Inside an MPO adapter, two of these parts face each other across the axis and hold a connector at each end. With z along the axis from the optical plane and y outward, each connector has a ridge 9.54 mm across over an 8.44 mm neck, to be caught at z = ±8.3 and let go once its locking sleeve is pulled back; the housing gives a slot 2.5 mm wide whose outer wall lies at y = 5.5 at the middle and 6.0 at z = ±8.3, mouths at z = ±10.1, and a seat 4.5 mm wide from y = 5.2 to 6.0 and z = 0 to 1.6. A 45 N cable pull is shared by two parts, the service is 1,000 matings at -40 to +75 °C with a V-0 rating, and 480,000 are wanted yearly.

One strip carries an arm for each connector, joined at a tee that fills the housing's seat. It is PBT-GF30 V-0, moulded lying flat and gated at the tee, so no knit line crosses an arm.

The arms start 4.8 mm from the axis, just outside the ridge, and the hooks reach in to 4.35. Each must move 0.42 mm. At 0.68 mm thick and 6.75 mm from tee to catch, the shorter arm strains 3 x 0.68 x 0.42 / (2 x 6.75²) = 0.94%. Its share of the pull, 22.5 N, gives 14 MPa of tension and about 70 of bending from the hook's offset. Life over 1,000 matings and the pull at 75 °C are to be tested.

The hook's front slopes over 1 mm for easy entry. Its back slopes over 0.3 mm, so an uncovered hook lets the connector out. A rib 0.2 mm high on the tee is crushed by 0.1 mm and holds the strip during assembly.

CAD program (CadQuery, mm):

```python
"""Latch strip."""

import cadquery as cq

HOOK_GAP, CATCH = 8.7, 8.3  # hooks catch the connector's 9.54 ridge
ARM_W, ARM_GAP, ARM_T, ARM_END = 2.4, 9.6, 0.68, 9.7
HOOK_BACK, HOOK_LAND, TIP_LEAD = 0.3, 0.25, 0.35  # the connector's sleeve rides up the tip and props the arm
TEE_W, TEE_T, TEE_L, TEE_Y, LATCH_PLAY = 4.4, 0.7, 1.5, 5.2, 0.1
RIB_W, RIB_H, RIB_SLOPE = 0.45, 0.2, 30  # a crush rib, 0.1 tight in the tee's seat

inner, outer, crest, hook = ARM_GAP / 2, ARM_GAP / 2 + ARM_T, HOOK_GAP / 2, CATCH + HOOK_BACK / 2
tee = cq.Plane(origin=(0, TEE_Y, (TEE_L + LATCH_PLAY) / 2), xDir=(1, 0, 0), normal=(0, 1, 0))

strip = (
    cq.Workplane("YZ")
    .polyline([
        (inner, 0), (outer, 0), (outer, ARM_END - TIP_LEAD), (outer - TIP_LEAD, ARM_END), (inner, ARM_END),
        (crest, hook + HOOK_LAND), (crest, hook), (inner, hook - HOOK_BACK),
    ])
    .close()
    .extrude(ARM_W / 2, both=True)
    .mirror("XY", union=True)
)
strip = strip.union(cq.Workplane(tee).rect(TEE_W, TEE_L).extrude(TEE_T))
strip = strip.union(
    cq.Workplane(tee).workplane(offset=TEE_T).rect(RIB_W, TEE_L).extrude(RIB_H, taper=RIB_SLOPE)
)

result = strip
```
